Between the fixed front panel and the sliding cover of a rack server lies a fixed strip of roof, which also holds the cover's two latches. x is from the middle, y back from the rack's mounting face, z up from the underside.
- Front panel ends at y = 122; cover starts at y = 163.3. Both have their top at z = 176, and the strip must be flush with them.
- A cross bar lies underneath, its top at z = 175, with M3 threads at x = ±54, y = 127.5.
- Side walls: outer faces at x = ±217.5. M3 threads behind them at y = 131 and 151, z = 166.5.
- Latch hooks: 7 mm wide, at x = ±166, from y = 154.5 to 159. They spring up to z = 176.1 and must hold the cover from sliding back.
- 3,000 a year.

The neighbours leave exactly 1 mm between the cross bar and the roof line, so the strip is 1 mm galvanised steel, bent down at both sides into skirts that end at z = 161. Turret punch and press brake suit 3,000 a year without a tool of its own.

It runs from y = 122.3 to 163, which leaves a 0.3 mm seam at each end. Each hook gets a window 8.5 mm wide, from y = 153.5 to 159.7. The hook has 0.75 mm of room at each side, and the cover can move back 0.7 mm before the hook meets the window's rear edge. Behind that edge 3.3 mm of sheet remains to take the push.

Two 3.4 mm holes on top and two in each skirt take the M3 screws, so the strip is held down and also ties the side walls to the bar.

The model, in FreeCAD:

```python
"""Top strip."""

import FreeCAD as App
import Part
from FreeCAD import Vector

WIDTH = 437
HEIGHT = 176
T = 1
BEND_R = 1.2
TOP = HEIGHT - T  # underside of the top panels
SKIRT_Z, SEAM_Z = 161, 166.5  # lower edge of the skirts; height of their screws
STRIP_Y = 122
COVER_Y = 163
SEAM = 0.3
STRIP_SCREWS = [(-54, 127.5), (54, 127.5)]
LATCH_X = 166
CATCH_Y = 159
HOOK_W = 7
HOOK_L = 4.5
SIDE_SCREWS = {"bar": [(131, SEAM_Z), (151, SEAM_Z)]}
SIDES = (-1, 1)


def top_block(ends, width, top, r):
    """A block up from the skirts' lower edge, with its two top edges along y rounded."""
    block = Part.makeBox(
        width, ends[1] - ends[0], top - SKIRT_Z, Vector(-width / 2, ends[0], SKIRT_Z)
    )
    edges = [
        e
        for e in block.Edges
        if e.CenterOfMass.z > top - 0.01 and abs(e.CenterOfMass.x) > width / 2 - 0.01
    ]
    return block.makeFillet(r, edges)


def top_channel(ends):
    outside = top_block(ends, WIDTH, HEIGHT, BEND_R + T)
    inside = top_block(ends, WIDTH - 2 * T, TOP, BEND_R)
    return outside.cut(inside)


latch_w = HOOK_W + 1.5
latches = [
    Part.makeBox(
        latch_w,
        HOOK_L + 1 + 0.7,
        T,
        Vector(side * LATCH_X - latch_w / 2, CATCH_Y - HOOK_L - 1, TOP),
    )
    for side in SIDES
]
top_holes = [
    Part.makeCylinder(3.4 / 2, 4 * T, Vector(x, y, TOP - 2 * T))
    for x, y in STRIP_SCREWS
]
side_holes = [
    Part.makeCylinder(3.4 / 2, 2 * WIDTH, Vector(-WIDTH, y, z), Vector(1, 0, 0))
    for y, z in SIDE_SCREWS["bar"]
]

result = top_channel((STRIP_Y + SEAM, COVER_Y)).cut(latches + top_holes + side_holes)
Part.show(result)
```
